- Seats an emergency stop button in each flank of a narrow warehouse robot.
- Flank: flat, 3 mm thick, leaning 2 degrees, with a round window 48 mm across. Datum: the window's centre on the outer face.
- Button: 22 mm thread with a nut behind. Its head is 29 mm across and stands 20 mm above the seat; its body reaches 20 mm behind the seat's face.
- Nothing may stand more than 5 mm out of the flank, as the robot passes close to rack legs.
- A steel plate lies 47 mm behind the flank's outer face. Wires need 10 mm in front of it.
- Must be struck from the side with a hand. Fitted from within.
- 2,000 a year.

The depth has a narrow range. The head is 20 high and may stand out 5, so the seat must lie at least 15 deep. Behind, 47 less 20 of body and 10 for wires leaves 17 at most. I take 16: the head stands 4 proud, and 11 mm remain for the wires.

Inside, the cup is 43.4 across at its mouth, about 7 mm wider than the head on each side, so a twist-to-release head can be gripped.

It is moulded in ABS with a 3 mm floor under the button and 2 mm walls, tapered 1.5 degrees. The floor's hole is 22.3. A round flange, 58 across and 2 thick, is bonded to the inside of the flank. A blow on the button pulls on that bond, so it is made 5 mm wide all round.

The model, in CadQuery:

```python
"""Stop cup. z points level out of the flank and y up; the window's centre on the outer face lies at z = 307.26."""

import math
import cadquery as cq

BODY_Y = 311
SHELL_Z, SHELL_T, LEAN = 46, 3, 2
LIP_R = 1.2
CUP_Z = 153
CUP_D = 48
CUP_DEEP = 16
STOP_BORE = 22
SETTING = 0.2  # gap round what is set into the shell
TRIM_T, PANEL_T = 2, 3  # walls of what is set in, and the floors that buttons sit in
CUP_DRAFT = 1.5


def tan(degrees):
    return math.tan(math.radians(degrees))


def leaning(z):
    """How far the wall has leant in at that height."""
    return (z - SHELL_Z) * tan(LEAN)


def behind(inset):
    """What lies more than inset behind the skin at a window, in that window's frame."""
    r = lambda y: BODY_Y - inset - leaning(CUP_Z + y)
    return (
        cq.Workplane("YZ")
        .polyline([(-100, 0), (100, 0), (100, r(100)), (-100, r(-100))])
        .close()
        .extrude(100, both=True)
    )


def drafted(r, z0, z1):
    """A disc at z0, drawn down to z1 and narrowing on the way."""
    height = z0 - z1
    cone = cq.Solid.makeCone(
        r, r - height * tan(CUP_DRAFT), height, cq.Vector(0, 0, z0), cq.Vector(0, 0, -1)
    )
    return cq.Workplane(obj=cone)


def flange(r):
    """The rim by which a part is bonded to the inside of the wall."""
    return (
        cq.Workplane("XY", origin=(0, 0, BODY_Y - 45))
        .circle(r)
        .extrude(45)
        .intersect(behind(SHELL_T))
        .cut(behind(SHELL_T + TRIM_T))
    )


deep = CUP_DEEP
face = BODY_Y - leaning(CUP_Z)
r = CUP_D / 2

lip = (
    cq.Workplane("XY", origin=(0, 0, face - 9))
    .circle(r - SETTING)
    .extrude(12)
    .intersect(behind(0))
    .cut(behind(SHELL_T + 1))
)
cup = drafted(r - SETTING, face + 3, face - deep - PANEL_T).intersect(behind(SHELL_T + 0.5))

body = (
    lip.union(cup)
    .union(flange(r + 5))
    .cut(drafted(r - SETTING - TRIM_T, face + 3, face - deep))
)

rim = body.faces(">Z").val()
body = body.newObject(rim.innerWires()[0].Edges()).fillet(LIP_R)

bore = (
    cq.Workplane("XY", origin=(0, 0, face - deep))
    .circle((STOP_BORE + 0.3) / 2)
    .extrude(-(PANEL_T + 1))
)

result = body.cut(bore)
```
